- The turning face of a motor, to which the user bolts a table.
- Loads: 30 N m, 1,500 N downwards, 55 N m of tilting, up to 600 rpm.
- Heights from the motor's mounting face; angles from one load screw:
  - Table: locates on a 78 h7 rim, load face at 85 mm. Six M4 screws on a 70 mm circle, reaching 8 mm in.
  - Rotor hub below: face at 77 mm, bore 56 mm. Six M3 threads on a 67 mm circle, from 30°.
  - A 3 mm pin stands 4 mm out of the hub at radius 35 mm, 45°. Room for the load screws' tips lies below their holes.
  - Fixed ring in the middle: 40.5 mm across, top at 84 mm.
  - Fixed cover outside: 79 mm bore, top at 82 mm.
- Rim true to the hub's bore within 0.008 mm.
- 1,500 a year.

Run-out decides how this piece is made. It is turned from C45 hollow bar. Pilot, seat, rim and load face are then ground on one mandrel, so rim and pilot agree within 0.008 mm. The pilot of 56.03 mm is a light press fit in the hub. Nickel plating guards the open face.

The disc is 8 mm thick and threaded right through for the load screws. Six M3 screws in counterbores 3.6 mm deep hold it. At 1.9 N m each pulls about 3.5 kN, and with friction of 0.13 they grip with 6 × 3,500 × 0.13 × 0.0335 = 91 N m, three times the peak. The pin has a loose 3.2 mm hole and only sets the angle. The screws would fit in six places, each with the load holes over the hub's reliefs; the pin allows one, so that a flange that has been off goes back the same way round.

A dish of 57 mm, 1 mm deep, leaves the table the outer face to bear on, where its screws pull. The fixed ring ends level with the dish's floor, so a flat table clears it by 1 mm. The bore of 41.5 mm leaves 0.5 mm round it. Two more M4 holes lie on the load circle.

The model, in CadQuery:

```python
"""Output flange."""

from math import cos, radians, sin
import cadquery as cq

HEIGHT = 85
EDGE, FINE_EDGE = 0.5, 0.3  # lead-in chamfers
CLEAR = {2.5: 2.9, 3: 3.4, 4: 4.5}
COUNTERBORE = {2.5: 5, 3: 6, 4: 8}
DOWEL_HOLE = 3.2
DOWEL_ROOM = 5
FLANGE_D, FLANGE_Z = 78, 77
FLANGE_BORE, DISH_D, DISH_Z = 41.5, 57, 84
LOAD_PCD, LOAD_HOLES, LOAD_SINK_D, JACK_ANGLE = 70, 6, 5.2, -45
FLANGE_PCD, FLANGE_SCREWS, FLANGE_SCREW_ANGLE, FLANGE_SINK = 67, 6, 30, 3.6  # M3
FLANGE_DOWEL_ANGLE = 45  # in any other of the six places the pin meets solid steel
FLANGE_FOOT_Z, FLANGE_PRESS = 73.5, 0.03  # the pilot is a light press fit, which centres the rim
HUB_BORE = 56


def polar(r, angle):
    return r * cos(radians(angle)), r * sin(radians(angle))


def circle_of(pcd, count, start=0):
    return [polar(pcd / 2, start + 360 * k / count) for k in range(count)]


LOAD_AT, JACK_AT = circle_of(LOAD_PCD, LOAD_HOLES), circle_of(LOAD_PCD, 2, JACK_ANGLE)
FLANGE_SCREW_AT = circle_of(FLANGE_PCD, FLANGE_SCREWS, FLANGE_SCREW_ANGLE)
FLANGE_DOWEL_AT = [polar(LOAD_PCD / 2, FLANGE_DOWEL_ANGLE)]


def half_section(foot_z, *corners):
    """Half the section of a round piece, from (diameter, height) corners; the piece's origin lies at foot_z."""
    return cq.Workplane("XZ").polyline([(d / 2, z - foot_z) for d, z in corners]).close()


def rims(piece, foot_z, *corners):
    """The circular edges at these (diameter, height) corners."""
    return piece.edges("%CIRCLE").filter(lambda e: any(
        abs(2 * e.radius() - d) < 1e-3 and abs(e.Center().z + foot_z - z) < 1e-3 for d, z in corners))


foot, pilot = FLANGE_FOOT_Z, HUB_BORE + FLANGE_PRESS
flange = half_section(
    foot, (FLANGE_BORE, foot), (pilot, foot), (pilot, FLANGE_Z), (FLANGE_D, FLANGE_Z), (FLANGE_D, HEIGHT),
    (DISH_D, HEIGHT), (DISH_D, DISH_Z), (FLANGE_BORE, DISH_Z)).revolve(360, (0, 0, 0), (0, 1, 0))
flange = rims(flange, foot, (FLANGE_D, HEIGHT), (FLANGE_D, FLANGE_Z)).chamfer(EDGE)
flange = rims(flange, foot, (pilot, foot), (DISH_D, HEIGHT), (FLANGE_BORE, DISH_Z)).chamfer(FINE_EDGE)
flange = (
    flange.copyWorkplane(cq.Workplane("XY", origin=(0, 0, HEIGHT - foot)))
    .pushPoints(LOAD_AT + JACK_AT)
    .cskHole(4, LOAD_SINK_D, 90)
    .pushPoints(FLANGE_SCREW_AT)
    .cboreHole(CLEAR[3], COUNTERBORE[3], FLANGE_SINK)
)
dowel_holes = (
    cq.Workplane("XY", origin=(0, 0, FLANGE_Z - foot))
    .pushPoints(FLANGE_DOWEL_AT)
    .circle(DOWEL_HOLE / 2)
    .extrude(DOWEL_ROOM)
)

result = flange.cut(dowel_holes)
```
